Design the sealing edge of a bellows suction cup. Datum: the load's surface, cup open.

You join permanently to a cured polyurethane skirt of 60 Shore A. Its bond face starts at 40 mm diameter, 1.9 mm up, rises straight to 2.7 mm, then slopes inward at 40° to 31.4 mm diameter. From there, round a corner of 2.8 mm radius, it goes up to a ledge at 8 mm, where the body is 33 mm across. The skirt's underside rises inward at 10°; carry it on smoothly. The fold above has a rounded bead, lowest at 12.5 mm height on a 43 mm circle, which comes down onto you when the cup shuts.

It has to hold 30 N at 20 kPa and 75 N at 90 kPa, and grip vertical faces with 39 N at 60 kPa. It seals on rough board, at 15° of tilt and on cylinders of 40 mm radius. Air must still escape from under it when it lies flat. Neighbouring cups stand 60 mm apart, and it spreads as it flattens. 20,000 a year, 10 to 50 °C.

On a cylinder of 40 mm radius, the sides of a lip 26.5 mm in radius must drop 10 mm, so this has to be soft: polyurethane rubber of 30 Shore A. It is cast straight onto the skirt, which bonds the two as it cures. The skirt's bond face must be roughened, cleaned and primed first, as fresh polyurethane holds poorly to a bare cured face. No parting line crosses the sealing face.

Holding 30 N at 20 kPa takes a sealed circle of 44 mm. The lip is 53 mm across, with a smooth band outside 47 mm; a seal at 47 mm gives 35 N before the lip starts to peel. Flattened, it spreads to about 55 mm and clears its neighbour.

Measured upright, it thins from 2.6 mm at 44 mm diameter to about 1.8 mm near the edge, where it must follow the surface. There the rim turns down 1 mm at 45°, to stay on the load while the cup shuts.

Sixteen radial cleats, 0.3 mm high, keep a way for the air and add grip. Eight domes, 0.8 mm high, on a 41.6 mm circle on top keep the bead from sticking. I estimate the grip on vertical faces at 36 N, short of the 39 N asked; it needs a bench test.

The part in CadQuery (millimetres):

```python
"""Lip. The sealing lip, in polyurethane of 30 Shore A, cast onto the skirt of the bellows."""

from math import radians, tan
import cadquery as cq

LIP_D, LIP_EDGE, LIP_SLOPE = 53, 2, 25
FOLD_D, FOLD_SLOPE, BEAD_R = 46, 35, 1.5
LOWER_FOLD_Z, WAIST_R = 14, 2
BUMPS, BUMP_CIRCLE, BUMP_D, BUMP_H = 8, 41.6, 3.5, 0.8
BOND_Z = 8  # the firm and the soft grade meet in the lower waist
LIP_LAND, RIM_SLOPE, KNEE_D, KNEE_R = 0.5, 45, 50, 1.5  # the rim turns down, so that it stays on the load at any stroke
UNDER_SLOPE = 10  # within the rim, the lip thickens toward its root
CLEATS, CLEAT_CIRCLE, CLEAT_L, CLEAT_W, CLEAT_H, CLEAT_DRAFT = 16, 44, 3, 1.6, 0.3, 30  # keep a way for the air under the flattened lip
SKIRT_ROOT_D, SKIRT_D, SKIRT_EDGE, SKIRT_SLOPE, SKIRT_R = 31.4, 40, 0.8, 40, 2.8  # the firm grade runs on through the waist, and the bond ends past the hinge
BEAD_AT = FOLD_D / 2 - BEAD_R
KNEE = (KNEE_D / 2, ((LIP_D - KNEE_D) / 2 - LIP_LAND) * tan(radians(RIM_SLOPE)))
SKIRT_Z = KNEE[1] + (KNEE_D - SKIRT_D) / 2 * tan(radians(UNDER_SLOPE))


def along(point, slope, r):
    """The point at radius r on the line through point."""
    return r, point[1] + tan(radians(slope)) * (r - point[0])


def meet(a, slope_a, b, slope_b):
    """Where the line through a crosses the line through b."""
    gap = along(b, slope_b, a[0])[1] - a[1]
    return along(a, slope_a, a[0] + gap / (tan(radians(slope_a)) - tan(radians(slope_b))))


def turned(*corners):
    """A solid of revolution through corners (r, z), or (r, z, radius) where they are rounded."""
    face = cq.Sketch().polygon([corner[:2] for corner in corners + corners[:1]])
    for r, z, *radius in corners:
        if radius:
            face = face.reset().vertices(cq.selectors.NearestToPointSelector((r, z, 0))).fillet(*radius)
    return cq.Workplane("XZ").placeSketch(face.reset()).revolve(360, (0, 0, 0), (0, 1, 0))


def cup_wall():
    """The foot of the cup, from the lip to the underside of the lower fold."""
    edge = (LIP_D / 2, LIP_EDGE)
    under = (BEAD_AT, LOWER_FOLD_Z - BEAD_R)
    return turned(
        along(KNEE, -UNDER_SLOPE, 0), (*KNEE, KNEE_R),
        (LIP_D / 2 - LIP_LAND, 0), (LIP_D / 2, 0), edge,
        (*meet(edge, -LIP_SLOPE, under, FOLD_SLOPE), WAIST_R), under, (0, under[1]))


def soft_zone():
    """All that lies outside the bond, which laps over the skirt of the bellows."""
    tip = (SKIRT_D / 2, SKIRT_Z + SKIRT_EDGE)
    return turned(
        (SKIRT_D / 2, 0), (LIP_D, 0), (LIP_D, BOND_Z), (SKIRT_ROOT_D / 2, BOND_Z),
        (*along(tip, -SKIRT_SLOPE, SKIRT_ROOT_D / 2), SKIRT_R), tip)


def bump():
    """A dome that stands on z = 0, with its root below."""
    ball = (BUMP_D**2 / 4 + BUMP_H**2) / (2 * BUMP_H)
    above = (
        cq.Workplane("XY", origin=(0, 0, -BUMP_H / 2))
        .box(3 * ball, 3 * ball, 2 * ball, centered=(True, True, False))
    )
    return (
        cq.Workplane("XY")
        .sphere(ball)
        .rotate((0, 0, 0), (0, 1, 0), 90)
        .translate((0, 0, BUMP_H - ball))
        .intersect(above)
    )


def cleat():
    """A low rib that hangs from z = 0, with its root above."""
    spread = 2 * CLEAT_H * tan(radians(CLEAT_DRAFT))
    return (
        cq.Workplane(cq.Plane(origin=(0, 0, CLEAT_H), xDir=(1, 0, 0), normal=(0, 0, -1)))
        .slot2D(CLEAT_L + spread, CLEAT_W + spread)
        .extrude(2 * CLEAT_H, taper=CLEAT_DRAFT)
    )


bump_r, bump_z = along((LIP_D / 2, LIP_EDGE), -LIP_SLOPE, BUMP_CIRCLE / 2)
cleat_r, cleat_z = along(KNEE, -UNDER_SLOPE, CLEAT_CIRCLE / 2)

dome = bump().rotate((0, 0, 0), (0, 1, 0), LIP_SLOPE).translate((0, 0, bump_z)).val()
rib = cleat().rotate((0, 0, 0), (0, 1, 0), UNDER_SLOPE).translate((0, 0, cleat_z)).val()

bumps = (
    cq.Workplane("XY")
    .polarArray(bump_r, 0, 360, BUMPS)
    .eachpoint(lambda loc: dome.moved(loc))
)
cleats = (
    cq.Workplane("XY")
    .polarArray(cleat_r, 180 / CLEATS, 360, CLEATS)
    .eachpoint(lambda loc: rib.moved(loc))
)

result = cup_wall().intersect(soft_zone()).union(bumps).union(cleats)
```
